We need the lengthwise rail for the frame of a portable livestock scale. One part serves four places: low and high on both sides, 600 a year. It is welded between two posts of 40 mm square tube whose facing sides are 1,120 mm apart.

The hardest place is low down. There a wheel's brackets are welded under the rail, 125 mm from one post, and a stepping animal can push up with 3,500 N, 45 mm inward of the rail's centre line. Allow 1.5 times that before yield. In the high position, cross bearers lie on the rail, level with the post tops.

A cage hangs inside the frame. Its side is 40 mm from the posts' centre line and sways 4 mm, so stay within 30 mm of that line. The frame is painted, lives outdoors and is hosed down.

The rail is bent and twisted at once, because the wheel stands inboard of it. A closed section suits that better than an angle or channel. I take 40 × 40 × 2 mm square tube in S235, the posts' own width, so that all faces come flush and the cage keeps 20 mm.

As a simple beam it sees 3,500 × 125 × 995 / 1,120 = 389 N·m. That is about 110 MPa in bending, with some 24 MPa of shear from the twist. At 1.5 times the load, bending is 165 MPa against a yield of 235.

It is sawn square to 1,120 mm and welded to the posts. The welds close both ends, so a 5 mm hole 80 mm from one end lets hot gas out. It goes in the underside, where it drains too. There are no other holes, so the same piece fits all four places.

CAD program (FreeCAD, mm):

```python
"""Frame rail."""

import FreeCAD as App
import Part
from FreeCAD import Vector

FRAME_L = 1200
TUBE = 40
TUBE_WALL = 2
TUBE_R = 3
VENT = 5
VENT_FROM_END = 80
FRAME_RAIL_L = FRAME_L - 2 * TUBE

length = FRAME_RAIL_L
w = TUBE
h = TUBE
wall = TUBE_WALL
vent = VENT_FROM_END


def rounded_bar(width, height, radius):
    bar = Part.makeBox(length, width, height, Vector(-length / 2, -width / 2, -height / 2))
    long_edges = [e for e in bar.Edges if e.Length > length / 2]
    return bar.makeFillet(radius, long_edges)


inside = rounded_bar(w - 2 * wall, h - 2 * wall, TUBE_R - wall)

part = rounded_bar(w, h, TUBE_R).cut(inside)

vent_bore = Part.makeCylinder(VENT / 2, h / 2, Vector(vent - length / 2, 0, -h / 2))

result = part.cut(vent_bore)
Part.show(result)
```
